Design the middle housing of a 40 mm square servo motor, 20,000 a year, to hold a stator (36.05 mm across, 35 long, 25 W, 0.95 N m, about 100 °C) and join two end brackets 57 mm apart. From the rear face, the stator starts at 13.5 mm; it enters from the front behind a 35 mm circuit ring, and its live pins, at 200 V, reach 17.3 mm from the axis, back to 6.7 mm; epoxy is cast round them in the housing, back to 5.9 mm. The brackets have sealed spigots 3.2 mm long, 35.98 across in front and 34.98 behind, and 2 mm dowels at (-12, -17) projecting 2.5; M3 tie screws run through at ±(16.26, 16.26), M4 screws with 7 mm heads must be reached behind the front face at ±(16.26, -16.26), and the +y side takes a 10 x 3.2 mm contact bush at x 1.5, z 5, M2 screws at x ±12.5, z 10 and x 7.5, z 15, and a 1 mm stator key at x 0, z 15.

The section is constant apart from local cuts, so it is extruded in 6063-T6 and then bored and milled. The 36 mm bore grips the stator by 0.05 mm. Heated by 130 K, it grows 23e-6 x 130 x 36 = 0.11 mm, so the stator drops in.

A 35.2 mm land passes the 35 mm circuit ring but stops the stator. Behind it the bore opens to 37 mm, which leaves 1.2 mm for resin round the live pins, then closes to 35 mm for the rear spigot.

Two corners are cut back 7.8 mm over 35 mm of length for the M4 heads. A sharp inner corner would lie 17.3 mm from the axis and break into the bore, so it is rounded to 4.5 mm, leaving a 1.1 mm wall. The tie holes are 3.4 mm. Dowel holes are 2.2 mm, because the spigots do the centring and the dowels only set the angle.

CAD program (CadQuery, mm):

```python
"""Frame. Extrusion, bored for the stator. Origin: its rear face."""

import math
import cadquery as cq


def polar(r, angle):
    return r * math.cos(math.radians(angle)), r * math.sin(math.radians(angle))


SIZE = 40
COVER_H = 29
BAND_H = 4.5
FRAME_H = 57
Z_FRAME = COVER_H + BAND_H
PCD = 46
CORNER = polar(PCD / 2, 45)[0]
MOUNTS = [(CORNER, -CORNER), (-CORNER, CORNER)]  # the M4 screws
TIES = [(-CORNER, -CORNER), (CORNER, CORNER)]
TIE_CORNER_R, MOUNT_CORNER_R = 1, 2
RELIEF_W, RELIEF_L, RELIEF_R = 7.8, 35, 4.5
CHAMFER = 0.3
M2 = 2
M3_CLEAR = 3.4
DOWEL_AT = (-12, -17)
DOWEL_HOLE_D, DOWEL_DEPTH = 2.2, 4  # in the frame's ends: the spigot centres a bracket, the dowel only clocks it
Z_STACK = 47
STATOR_D = 36
KEY_D = 1
Z_KEY = 48.5
CHEEK_H = 4.8
RESIN_CAP_T = 1.2
RING_T = 1.6
Z_RING = Z_STACK - CHEEK_H - RING_T
REAR_BORE_D = 35
LAND_D, LAND_L, CHAMBER_D = 35.2, 1, 37  # the stator's shoulder, and a chamber behind it that keeps the frame off the terminals
Z_POWER = 43.5
POWER_SCREW_X = 12.5
Z_LEADS = 38.5
PIN_PITCH = 3
WINDOW_X, WINDOW, POWER_TAP_DEPTH = PIN_PITCH / 2, (10, 3.2), 4.6  # the phase contacts' way through the frame
EARTH_X = 7.5
Z_EARTH = 48.5


def corner_pockets(corners, inner, radius, z, depth, outer=SIZE):
    """A square in each of the corners, from inner to outer, rounded where it points at the axis."""
    middle = (inner + outer) / 2
    centres = [(math.copysign(middle, x), math.copysign(middle, y)) for x, y in corners]
    return (
        cq.Workplane("XY", origin=(0, 0, z))
        .pushPoints(centres)
        .rect(outer - inner, outer - inner)
        .extrude(-depth)
        .edges("|Z")
        .filter(lambda e: max(abs(e.Center().x), abs(e.Center().y)) < middle)
        .fillet(radius)
    )


def far_face(y, z=0):
    """A workplane on the far side: its x is the motor's -x, its y is up, and it looks outward."""
    return cq.Workplane(cq.Plane(origin=(0, y, z), xDir=(-1, 0, 0), normal=(0, 1, 0)))


Z_RESIN = Z_RING - RESIN_CAP_T
CHAMBER = [(LAND_D / 2, Z_STACK), (LAND_D / 2, Z_STACK - LAND_L), (CHAMBER_D / 2, Z_STACK - LAND_L), (CHAMBER_D / 2, Z_RESIN)]
FRAME_BORE = [(STATOR_D / 2 + CHAMFER, FRAME_H), (STATOR_D / 2, FRAME_H - 2 * CHAMFER), (STATOR_D / 2, Z_STACK - Z_FRAME), *[(r, z - Z_FRAME) for r, z in CHAMBER],
              (REAR_BORE_D / 2, Z_RESIN - Z_FRAME), (REAR_BORE_D / 2, 2 * CHAMFER), (REAR_BORE_D / 2 + CHAMFER, 0)]

body = (
    cq.Workplane("XY")
    .rect(SIZE, SIZE)
    .extrude(FRAME_H)
    .edges("|Z")
    .filter(lambda e: e.Center().x * e.Center().y > 0)
    .fillet(TIE_CORNER_R)
    .edges("|Z")
    .filter(lambda e: e.Center().x * e.Center().y < 0)
    .fillet(MOUNT_CORNER_R)
)
bore = (
    cq.Workplane("XZ")
    .polyline([(0, FRAME_H), *FRAME_BORE, (0, 0)])
    .close()
    .revolve(360, (0, 0, 0), (0, 1, 0))
)
pockets = corner_pockets(MOUNTS, SIZE / 2 - RELIEF_W, RELIEF_R, FRAME_H, RELIEF_L)
ties = cq.Workplane("XY").pushPoints(TIES).circle(M3_CLEAR / 2).extrude(FRAME_H)
dowels = (
    cq.Workplane("XY")
    .pushPoints([(*DOWEL_AT, 0), (*DOWEL_AT, FRAME_H - DOWEL_DEPTH)])
    .cylinder(DOWEL_DEPTH, DOWEL_HOLE_D / 2, centered=(True, True, False))
)
openings = (
    far_face(SIZE / 2, -Z_FRAME)
    .pushPoints([(-WINDOW_X, Z_LEADS)])
    .slot2D(*WINDOW)
    .pushPoints([(-EARTH_X, Z_EARTH)])
    .circle(M2 / 2)
    .pushPoints([(0, Z_KEY)])
    .circle(KEY_D / 2)
    .extrude(-SIZE / 4)
)
power_taps = (
    far_face(SIZE / 2, Z_POWER - Z_FRAME)
    .pushPoints([(-POWER_SCREW_X, 0), (POWER_SCREW_X, 0)])
    .circle(M2 / 2)
    .extrude(-POWER_TAP_DEPTH)
)

result = body.cut(bore).cut(pockets).cut(ties).cut(dowels).cut(openings).cut(power_taps)
```
